We need a foot through which one M20 anchor bolt ties a substation's steel skid to its concrete plinth, next to the earthing point.

Take the datum on the plinth, at the skid's outer web face, where a welded steel wedge ends; x runs away from the wedge, y outward.

- The wedge's flank is the plane x = 0. It is 22 mm high from y = 50 to 96 and higher nearer the skid. Your part is welded to it.
- The skid's sole projects to y = 8 and is 16 mm high.
- The bolt stands at x = 48, y = 43. Allow 1 mm of play all round. Its washer is 37 mm across.

The bolt is tightened to 20 kN. The part lies outdoors in wet and road salt. Nothing limits it in x. Make 300 a year.

The bolt presses straight down onto concrete, so this is a clamping plate and not a bracket. Mild steel S235 welds to the wedge without trouble. A laser cuts outline and hole in one go, and paint follows after welding.

The plate is 90 × 70 mm and starts at y = 8, against the sole's edge. The 22 mm hole gives the M20 bolt its 1 mm of play. Its centre is 35 mm from both long edges, so the washer, 18.5 mm in radius, sits wholly on steel. Under it the pressure is 20,000 N / 695 mm² = 29 MPa, which is low for S235.

At 20 mm the plate stays just under the wedge's 22 mm flank, which leaves a step for the weld along the top. The free outer corner is rounded to 20 mm.

CAD program (CadQuery, mm):

```python
"""Earth pad. The origin is the brief's datum, but outward is -y here; z = 0 is the plinth."""

import cadquery as cq

SOLE_LIP = 8
PAD_T = 20

result = (
    cq.Workplane("XY")
    .polyline([(0, -SOLE_LIP), (0, -78), (90, -78), (90, -SOLE_LIP)])
    .close()
    .extrude(PAD_T)
    .edges("|Z and >X and <Y")
    .fillet(20)
    .faces(">Z")
    .workplane(origin=(48, -43, 0))
    .hole(22)  # for an anchor bolt
)
```
